Design the slide that carries the working parts of a fibre cleaner. It moves 12 mm on a fixed floor at z -5.8. Datum: nozzle axis at the nose, x right, y rearward, z up.

- Floor's stops: y 21.5 and 90. Its rails, 2 mm high, run at x 3.6 to 4.8 from y 38 and at x -15.8 to -14.6 from y 47.3. Its hooks reach in to x 5.3 and -16.3 at z 4.75, y 51 and 74. The housing leaves z up to 7.
- Nozzle: flange 9.4 x 1.4 mm at y 22.8, 7.4 mm tube ahead of it; passes 100 N rearward.
- Shaft: 4.7 mm journal, then a drum 9 mm across, y 25.8 to 47.3, then a 5 mm hub ending at y 48.8 that takes thrust.
- Return spring: 6.8 mm bore, axis at x -11.4, z 0, front end y 23.3.
- Reels, 16.2 mm across, turn at (-6.6, 64.5), with a gear below, and (-4, 82). Their 0.5 mm ratchets lie at z 3.7 to 5: lock the first one way, brake the second lightly.
- Strand: lead it from the shaft to both reels.
- Click: a fixed lozenge at x -8.8 to -7.6, y 47.3 to 51, top z 4.7, must flick a sprung nib. The nib's arm then strikes a fixed anvil: face x -7.8, y 54.2 to 55.7, top z 5.5.

200,000 yearly.

An open tray does this: a roof 1.2 mm thick with side walls, cross walls and posts hanging from it, all drafted one way. ABS is stiff enough and moulds it in one shot.

The cross walls have bearings open toward the floor, so nozzle and shaft are laid in. The hub's end runs against a second wall with a 3.4 mm slot for the strand, open toward the floor too. Two 2.5 mm posts guide the strand, and two cored 4 mm axles carry the reels.

Windows in the roof free three arms, which saves separate springs: a pawl, a brake and the click arm. The click arm is 1.6 mm thick and 2 mm high. Bent 1.2 mm at 16.3 mm from its root, it gives 1.3 N at 1.1% strain.

Steps along the top edges at z 4.6 run under the hooks through the whole travel. The 100 N leaves through the rear ends of both side walls, about 25 mm² together, at some 4 MPa on average and about 6 MPa on the right, nearer the nozzle.

The model, in CadQuery:

```python
"""Carriage. Slides on the frame: it carries nozzle, shaft and reels."""

from math import radians, tan
import cadquery as cq

draft = 0.6
wall = 1.2
play = 0.1
clear = 0.3  # between pieces that only pass each other
half_height = 9
swell_d = 7.4
flange_t = 1.4
left, right = -17, 6
floor_z, roof_z = -5.8, 5.7
front_y, back_y = 21.5, 78
flange_y = front_y + wall + play
shoulder_y = flange_y + flange_t + play
rail_h = 2
ledge_y, ledge_z, ledge_w = 36, 4.6, 0.8  # a step along each top edge of the carriage
spring_x, spring_y = -11.4, front_y + 1.5 * wall
spring_fitted = 24
seat_y = spring_y + spring_fitted
tongue_w, tongue_h, tongue_length = 1.4, 6.4, 3
guide_d, used_guide, fresh_guide = 2.5, (-2.2, 52.5), (1.2, 73)  # they keep the fresh strand clear of the used
take_up_at, supply_at = (-6.6, 64.5), (-4, 82)
axle_d, axle_bore = 4, 2
click_x, click_t, click_z, nib_z = -7.6, 1.6, 4.9, 3.5
click_lift, click_land, click_ramp, click_flat = 1.2, 0.3, 2.3, 1.4
click_at = 11.4
lozenge_length = click_ramp + click_flat
nib_y = seat_y + lozenge_length - click_at
click_tip = nib_y + lozenge_length
pawl_z, pawl_r, pawl_t, pawl_length = 3.8, 8.3, 0.9, 11.5
brake_angle = 176
pawls = [(take_up_at, 0, -1), (supply_at, brake_angle, 1)]  # the reel's place, its angle, and its hand
pawl_windows = [(0, 3.7, 53, 65.5), (-15, -10.5, 71.1, 84.5)]  # from x to x, from y to y
drum_length = 21.5
drum_bore = 3.4
drum_y = shoulder_y + wall + clear
hub_d = 5
bearing_y = drum_y + drum_length + clear
journal_d = 4.7
ratchet_d = 16.2
ratchet_depth = 0.5
pinion_z = floor_z + play


def block(x0, x1, y0, y1, z0, z1, taper=draft):
    """A drafted wall or rib, rooted at z0."""
    plan = cq.Workplane("XY", origin=((x0 + x1) / 2, (y0 + y1) / 2, z0))
    return plan.rect(x1 - x0, y1 - y0).extrude(z1 - z0, taper=taper)


def post(centre, d, z0, z1):
    """A drafted round post or cored hole, rooted at z0."""
    return cq.Workplane("XY", origin=(*centre, z0)).circle(d / 2).extrude(z1 - z0, taper=draft)


def widened(d, length):
    return d + 2 * length * tan(radians(draft))


def tongue(y0, y1, z0, z1):
    """A post that stands in an end of the return spring."""
    return block(spring_x - tongue_w / 2, spring_x + tongue_w / 2, y0, y1, z0, z1)


def tongue_window():
    """The opening above the carriage's tongue, through which the mould reaches it."""
    rise = half_height - tongue_h / 2
    w, length = widened(tongue_w, rise), widened(tongue_length, rise)
    y = spring_y + tongue_length / 2
    return block(spring_x - w / 2, spring_x + w / 2, y - length / 2, y + length / 2, half_height, tongue_h / 2)


def across(x0, x1):
    """A span of x on the right side of frame or carriage, and its twin on the left."""
    return [(x0, x1), (left + right - x1, left + right - x0)]


def lozenge(y, z0, z1):
    """Either half of the click: a ramp and a sheer drop each way."""
    x, end = click_x - click_lift, y + lozenge_length
    points = [
        (click_x, y),
        (click_x, y + click_flat),
        (x + click_land, end),
        (x, end),
        (x, y + click_ramp),
        (click_x - click_land, y),
    ]
    return cq.Workplane("XY", origin=(0, 0, z0)).polyline(points).close().extrude(z1 - z0)


def open_bearing(d, y0):
    """A seat in a cross wall, open toward the frame."""
    mouth = widened(d, half_height)
    return (
        cq.Workplane("XZ", origin=(0, y0, 0))
        .moveTo(-d / 2, 0)
        .lineTo(-mouth / 2, -half_height)
        .lineTo(mouth / 2, -half_height)
        .lineTo(d / 2, 0)
        .threePointArc((0, d / 2), (-d / 2, 0))
        .close()
        .extrude(-wall)
    )


over, foot, above_rail = roof_z + wall, floor_z + play / 2, floor_z + rail_h + clear
carriage = block(left, right, front_y, back_y, roof_z, over, 0).union(
    cq.Workplane("XY", origin=(supply_at[0], back_y, roof_z))
    .slot2D(2 * (supply_at[1] - back_y) + 2 * axle_d, 2 * axle_d, 90)
    .extrude(wall)
)
for xs in across(right - wall, right):
    carriage = carriage.union(block(*xs, front_y, back_y, roof_z, foot))

# Seats of the nozzle's flange, the shaft and the return spring
carriage = (
    carriage.union(block(left, right, front_y, front_y + wall, roof_z, foot))
    .union(block(left, wall - right, front_y, spring_y, roof_z, foot))
    .union(block(-right, wall - right, front_y, bearing_y + 2 * wall, roof_z, foot))
    .union(block(-right, right, shoulder_y, shoulder_y + wall, roof_z, foot))
    .union(block(-right, right, bearing_y, bearing_y + 2 * wall, roof_z, above_rail))
    .cut(open_bearing(swell_d + play, front_y))
    .cut(open_bearing(journal_d + 2 * clear, shoulder_y))
    .cut(open_bearing(hub_d + 2 * play, bearing_y))
    .cut(open_bearing(drum_bore, bearing_y + wall))
    .union(tongue(spring_y - wall / 2, spring_y + tongue_length, tongue_h / 2, -tongue_h / 2))
    .cut(tongue_window())
)

# Ledges for the frame's hooks
for xs in across(right - wall - ledge_w, right - wall / 2):
    carriage = carriage.union(block(*xs, ledge_y - wall, back_y, roof_z, ledge_z - wall, 0))
for xs in across(right - ledge_w, right):
    carriage = carriage.cut(block(*xs, ledge_y, back_y, ledge_z, over, 0))

for centre in (used_guide, fresh_guide):
    carriage = carriage.union(post(centre, guide_d, roof_z, foot))
for centre in (take_up_at, supply_at):
    carriage = carriage.union(post(centre, axle_d, roof_z, pinion_z))
    carriage = carriage.cut(post(centre, axle_bore, over, floor_z))

# Two pawls and the click arm, freed from the roof
click_window = (click_x - click_t - 2 * click_lift, -right, spring_y, click_tip + wall)
for window in (*pawl_windows, click_window):
    carriage = carriage.cut(block(*window, roof_z, over, 0))
nose_r, back_r, root = ratchet_d / 2 - ratchet_depth + play / 2, pawl_r + pawl_t, pawl_length + wall
outline = [(nose_r, play / 2), (back_r, play / 2), (back_r, root), (pawl_r, root), (pawl_r, wall)]
for place, angle, hand in pawls:
    carriage = carriage.union(
        cq.Workplane("XY", origin=(*place, pawl_z))
        .transformed(rotate=(0, 0, angle))
        .polyline([(r, hand * y) for r, y in outline])
        .close()
        .extrude(over - pawl_z)
    )
carriage = carriage.union(
    block(click_x - click_t, click_x, spring_y - wall / 2, click_tip, click_z, over, 0)
).union(lozenge(nib_y, click_z, nib_z))

result = carriage
```
